A therapy glove bends each finger with an air actuator that is clipped to cloth along the finger's back. This part is the cloth of one link, and it is also the hinge: it folds by up to 37.5° halfway along, while the actuator stretches it with 15 N.

The clips stand 19 mm apart. Each has a foot 17 mm wide and 7 mm long above the cloth and a plate 17 × 11 mm below, joined by a post 12 mm across the finger and 4.4 mm along it. The cloth of one link meets the next on the centre line of a post. There the two ends are sewn together and cemented to foot and plate, and a foam lining, parted at each fold, is cemented on below and straps the seam, so that the stitches don't carry the 15 N alone. On some links a pocket for a finger up to 18 mm thick is sewn to the side edges.

The fingers lie side by side, so the cloth should be no wider than its fittings and seams need. The glove needs twelve, so 360,000 a year.

Hinge and tension strap in one means a stretch cloth: knit-faced neoprene, 2 mm thick. It is die-cut, and one rectangle, 25 × 19 mm, serves all twelve places.

The length is the clip pitch, so both seams come to lie under feet, where foot and plate clamp them, and the fold between stays plain cloth. The plates reach 5.5 mm in from each end and leave 8 mm free to bend.

The 25 mm width leaves 4 mm beside the 17 mm foot for the edge stitching and the pocket's seam. More width would crowd the next finger's cloth.

Each end has half a slot, 12 mm long and 2.2 mm deep, so two panels close round one post. That leaves 13 mm of cloth at the end, and 15 / (13 × 2) = 0.6 MPa.

CAD program (FreeCAD, mm):

```python
"""Finger panel."""

import FreeCAD as App
import Part
from FreeCAD import Vector

CLOTH = 2  # knit-faced stretch neoprene
STRIP_W = 25  # cloth along a digit
PITCH = 19
POST_L = 12
POST_W = 4.4


def slot(y):
    r = POST_W / 2
    x = POST_L / 2 - r
    edges = [
        Part.LineSegment(Vector(-x, y - r, 0), Vector(x, y - r, 0)).toShape(),
        Part.Arc(Vector(x, y - r, 0), Vector(x + r, y, 0), Vector(x, y + r, 0)).toShape(),
        Part.LineSegment(Vector(x, y + r, 0), Vector(-x, y + r, 0)).toShape(),
        Part.Arc(Vector(-x, y + r, 0), Vector(-x - r, y, 0), Vector(-x, y - r, 0)).toShape(),
    ]
    return Part.Face(Part.Wire(edges))


def finger_panel_pattern():
    strip = Part.makePlane(STRIP_W, PITCH, Vector(-STRIP_W / 2, 0, 0))
    return strip.cut(slot(0)).cut(slot(PITCH)).Faces[0]


pattern = finger_panel_pattern()
thickness = CLOTH

result = pattern.extrude(Vector(0, 0, -thickness))
Part.show(result)
```
